Design one half of the round cover over a haptic arm's shoulder, 40 a year. Origin: the shoulder axis at the arm's mid-plane, x rearward, y to this half's side, z up.

It stands on a turntable at z = -110, with M4 threads at (±104, 10), and must lift off upward with the arm in place. It turns 45° each way inside a fixed 128.5 mm radius opening, whose rim lies at z = -93; only within 40° of straight back does it rise, to z = 26. Machinery inside reaches a 123 mm radius.

The upper arm, a 57 mm tube whose centre line lies 20 mm behind the shoulder axis when upright, swings from level forward to 10° behind upright. Its hub guard turns about the shoulder axis, 29.5 mm to each side of the mid-plane; its radius is 52 mm, or 69 mm behind the tube. A 3 mm adjusting key must enter from the rear. Its line starts at x = 87.5, y = 54.6, z = 0 and runs rearward, slanting 22° toward the mid-plane. Hands will touch the cover.

The room is a thin ring: 123 mm inside, 128.5 mm outside. A 127 mm radius with a 2.4 mm wall leaves about 1.6 and 1.5 mm. Sintered PA12, lacquered, suits this double-curved shape at 40 a year.

The arm's slot starts 31 mm from the mid-plane, 1.5 mm clear of the hub guard. Its lips are rounded to 22 mm, as hands come near the moving tube. Round the hub the cover is cut back 2 mm outside the guard, or about 5 mm at the front, where a straight edge must rise past it, and the slot's side ends there in a square edge, because a feather edge would break.

Since the half must lift off upward, its two screws go in from above, through wells in the slot's floor. Each well is 13 mm outside and 8.5 mm inside, has a 4 mm floor and is tied to the wall by a web. The rear one is about 160 mm deep and needs a long key. A 6 mm hole admits the adjusting key. A raised rib crosses the outside. It stands up to 4.5 mm proud, 3 mm past the opening's radius, but lies above the low rim and stays more than 70° from straight back wherever the rim is high.

The model, in build123d:

```python
"""Far dome."""

import math
from functools import cache
from build123d import *

SEAM_Z = 61
SHOULDER_Z = SEAM_Z + 143
METRIC = {2.5: (0.45, 2.9, 4.5, 2, 4.7, 1.5), 3: (0.5, 3.4, 5.5, 2.5, 5.7, 2), 4: (0.7, 4.5, 7, 3, 7.6, 2.5), 5: (0.8, 5.5, 8.5, 4, 9.5, 3), 6: (1, 6.6, 10, 5, 10.5, 4), 8: (1.25, 9, 13, 6, 14, 5)}
WHEEL_PITCH = 100
TURRET_Z = 80
TURRET_T = 14
TURRET_TOP = TURRET_Z + TURRET_T
DOME_R = 127
DOME_SLOT = 31
DOME_ROUND = 22
DOME_WALL = 2.4
DOME_FLOOR = [(-200, -158), (-32, 2), (200, 96)]  # the floor of the slot, from the shoulder axis
DOME_COVE, DOME_EDGE = 24, 17  # the radius between the slot's floor and its sides; beside the hub the sides end square, this far over the floor
DOME_RIB = [(-14, 90, 87, -1.5), (-34, 90, 85, 1), (-57, 90, 75, 3.5), (-76, 94, 51, 4.5), (-85, 98, 18, 4.5), (-84, 98, -12, 3), (-80, 99, -30, 0.8), (-76, 101, -42, -1.5)]  # x, y, z, height
DOME_SCREW, DOME_WELL = (104, 10), (13, 8.5, 4)  # each half is held from above, by two screws in wells in the floor of the slot: outside, inside, floor
WHEEL_Y = 51
TRIM_Z, TRIM_SEAT, TRIM_SOCKET = 3.6, 84, 3.5  # the trim screw's axis, its head's seat, and from there to the ball end of its key
TRIM_SLANT = 22
GUARD_R = 52
GUARD_BACK = 69
NEAR = Rot(90, 0, 0)
TRIM_WAY = Pos(TRIM_SEAT + TRIM_SOCKET, 0, TRIM_Z) * Rot(0, 90 + TRIM_SLANT, 0)  # from the inner face of the wheel that carries the adjusting (trim) screw; z runs out along the screw's key
UP, DOWN = (Align.CENTER, Align.CENTER, Align.MIN), (Align.CENTER, Align.CENTER, Align.MAX)
CUT = Mode.SUBTRACT


def polar(r, angle):
    return r * math.cos(math.radians(angle)), r * math.sin(math.radians(angle))


def at_z(z, points=((0, 0),)):
    return [(x, y, z) for x, y in points]


def bore(d, depth, lead=0.0):
    """A round hole from the current places inward, with its lead-in."""
    Cylinder(d / 2, depth, align=DOWN, mode=CUT)
    if lead:
        Cone(d / 2, d / 2 + lead, lead, align=DOWN, mode=CUT)


def fan(inner, outer, start, end, radius=0.0, margin=0.0):
    """Part of a ring between two angles; its straight sides stand `margin` outside them."""
    a = [start - math.degrees(math.asin(margin / r)) for r in (inner, outer)]
    b = [end + math.degrees(math.asin(margin / r)) for r in (inner, outer)]
    with BuildSketch() as part:
        with BuildLine():
            ThreePointArc(polar(inner, a[0]), polar(inner, (start + end) / 2), polar(inner, b[0]))
            Line(polar(inner, b[0]), polar(outer, b[1]))
            ThreePointArc(polar(outer, b[1]), polar(outer, (start + end) / 2), polar(outer, a[1]))
            Line(polar(outer, a[1]), polar(inner, a[0]))
        make_face()
        if radius:
            fillet(part.vertices(), radius)
    return part.sketch.faces()[0] if part.sketch.faces()[0].normal_at().Z > 0 else -part.sketch.faces()[0]


DOME_HOLES = [(x * DOME_SCREW[0], y * DOME_SCREW[1]) for y in (-1, 1) for x in (1, -1)]


def slot_side(wall):
    """All that lies over the floor of the dome's slot, seen along the shoulder axis."""
    with BuildSketch() as side:
        with BuildLine():
            floor = [(x, z - wall * lean) for (x, z), lean in zip(DOME_FLOOR, (1.4, 1.3, 1.1))]
            FilletPolyline(*floor, radius=40 - wall)
            Polyline(floor[-1], (floor[-1][0], 200), (floor[0][0], 200), floor[0])
        make_face()
    return side.sketch


@cache
def dome_body(wall):
    """A round tower with a ball top, split into two lobes by a slot with rounded lips; z = 0 is the shoulder axis."""
    r, half, deep = DOME_R - wall, DOME_SLOT + wall, 140
    with BuildPart() as slot:
        with BuildSketch(Plane.XZ):
            add(slot_side(wall))
        extrude(amount=half, both=True)
        fillet([e for e in slot.edges() if abs(abs(e.center().Y) - half) < 0.01 and e.center().Z < 100 and abs(e.center().X) < 199], DOME_COVE + wall)
    with BuildPart() as body:
        with BuildSketch(Plane.YZ):
            with BuildLine():
                Polyline((0, r), (0, -deep), (r, -deep), (r, 0))
                RadiusArc((r, 0), (0, r), -r)
            make_face()
        revolve(axis=Axis.Z)
        add(slot.part, mode=CUT)
        skin = [f for f in body.faces() if f.geom_type == GeomType.SPHERE or f.geom_type == GeomType.CYLINDER and f.area > 30000]
        fillet([e for f in skin for e in f.edges() if max(-e.bounding_box().min.Y, e.bounding_box().max.Y) < half + 0.1], DOME_ROUND - wall)
    return body.part


def dome_rib():
    centres = []
    for x, y, z, high in DOME_RIB:
        out = Vector(x, -y, max(z, 0)).normalized()
        centres.append(out * (DOME_R + high - 7) + Vector(0, 0, min(z, 0)))
    path = Edge.make_spline(centres)
    return Solid.sweep(Face(Wire.make_circle(7, Plane(path @ 0, z_dir=path % 0))), path)


@cache
def make_near_dome():
    foot, room, (well, inside, floor) = TURRET_TOP - SHOULDER_Z, GUARD_R + 2, DOME_WELL
    with BuildPart() as dome:
        add(dome_body(0))
        add(dome_rib())
        with BuildPart(mode=CUT):
            add(dome_body(DOME_WALL))
            with Locations(*[Location((x, y, foot - 1), 90 - math.copysign(90, x)) for x, y in DOME_HOLES[:2]]):  # the wells, each with a web to the wall
                Cylinder(well / 2, 2 * DOME_R, align=UP, mode=CUT)
                Box(DOME_R, DOME_WALL, 2 * DOME_R, align=(Align.MIN, Align.CENTER, Align.MIN), mode=CUT)
        with Locations((0, -0.1, foot)):
            Box(400, 400, 400, align=(Align.CENTER, Align.MAX, Align.MIN), mode=Mode.INTERSECT)
        with BuildSketch(Plane.XZ) as opening:  # the hub turns in the floor of the slot
            Circle(room)
            add(fan(10, GUARD_BACK + 2, -20, 100))
            Rectangle(2 * room, room, align=(Align.CENTER, Align.MAX))
        extrude(amount=DOME_SLOT - 0.5, mode=CUT)
        with BuildSketch(Plane.XZ):  # beside it, the slot's side ends in a square edge
            add(opening.sketch_local)
            with BuildSketch(mode=CUT):
                add(slot_side(0))
                offset(amount=-DOME_EDGE)
        extrude(amount=DOME_SLOT + DOME_WALL + 1, mode=CUT)
        with Locations(*at_z(DOME_R, DOME_HOLES[:2])):
            bore(inside, DOME_R - foot - floor)
            bore(METRIC[4][1], DOME_R - foot)
        with Locations(NEAR * Pos(0, 0, WHEEL_Y) * TRIM_WAY * Pos(0, 0, DOME_R - TRIM_SEAT)):  # with the forearm level, and the turntable turned to the stop where this hole clears the high rim at the rear, a ball-end key reaches the adjusting screw here
            bore(6, DOME_R - WHEEL_PITCH)
    return dome.part


with BuildPart() as dome:
    add(make_near_dome())
    mirror(about=Plane.XZ, mode=Mode.REPLACE)

result = dome.part
```
